A boat's sweep arm hangs on a welded link that swings about an upright pivot. At its far end the arm folds about a second one. This part is the link's lower member. 400 a year.

Datum: the first pivot's axis; x toward the second, y outward.
- At (0, 0) an M8 screw clamps a 16 mm journal to the part.
- At (305, 0) sits a flanged plain bush: 12 mm seat, 18 mm flange, 6 mm long below the flange.
- A 25 mm square post is welded on at x = 14 to 39, y = -10 to 15.
- A 4 mm rib is welded on edge from x = 39 to 255, its outer face at y = 14.
- At (150, 28) an M6 post takes a spring's pull of 138 N.
- Bending in the part's plane: up to 31 N m.
- Both pivots must line up with the upper member's after welding.
- Under fresh water.

The main forces lie in one plane, so a flat plate does the work. It is laser cut from 5052, which welds to the post and rib. The bush wants 6 mm of seat, and that sets the thickness.

The plate is 20 mm wide at its fore end and widens to 24 mm along the rib, so that its edge is flush with the rib's outer face. Even where it is 20 mm wide, 31 N m on this plate alone gives 31,000 / (6 x 20² / 6) = 78 MPa. An ear reaches out to y = 38 to hold the spring's post, and slopes back on both sides.

Both ends are rounded to 13 mm radius. That supports the whole bush flange and leaves 7 mm round its seat. The 8.4 mm pivot hole and the 12 mm seat are not laser cut. They are drilled and reamed in one jig with the upper member after welding, which would otherwise pull them out of line.

CAD program (FreeCAD, mm):

```python
"""Hinge strap."""

import FreeCAD as App
import Part
from FreeCAD import Vector

KNEE_AT = 305
ARM_TUBE = 20
STRAP_T = 6
STRAP_NOSE = 13
STRAP_EAR = (150, 28)
STRAP_TAPER = 25
LINK_POST = 25
LINK_POST_AT = 14
LINK_RIB_END = 255
KNEE_BUSH = (10, 12, 7, 18)
PIN_HOLE = 8.4  # close clearance for M8
ROOT_T = 4
CLEAR = {3: 3.4, 4: 4.5, 5: 5.5, 6: 6.6, 8: 9}
UP = Vector(0, 0, 1)


def strap(*flank):
    """From the first pivot, at the origin, to the second; it is flush with its rib from the ear to the rib's end, and narrows beyond it."""
    half, (ear, out) = ARM_TUBE / 2, STRAP_EAR
    points = [(0, -half), *flank, (KNEE_AT, half), (LINK_RIB_END + STRAP_TAPER, half), (LINK_RIB_END, half + ROOT_T),
        (ear + half + STRAP_TAPER, half + ROOT_T), (ear + half, out + half), (ear - half, out + half), (LINK_POST_AT, LINK_POST - half / 2), (0, half), (0, -half)]
    outline = Part.makePolygon([Vector(x, y, 0) for x, y in points])
    part = Part.Face(outline).extrude(UP * STRAP_T)
    noses = [Part.makeCylinder(STRAP_NOSE, STRAP_T, Vector(x, 0, 0)) for x in (0, KNEE_AT)]
    part = part.multiFuse(noses).removeSplitter()
    for d, centre in ((PIN_HOLE, (0, 0)), (CLEAR[6], STRAP_EAR), (KNEE_BUSH[1], (KNEE_AT, 0))):
        part = part.cut(Part.makeCylinder(d / 2, STRAP_T + 2, Vector(*centre, -1)))
    return part.removeSplitter()


result = strap((KNEE_AT, -ARM_TUBE / 2))
Part.show(result)
```
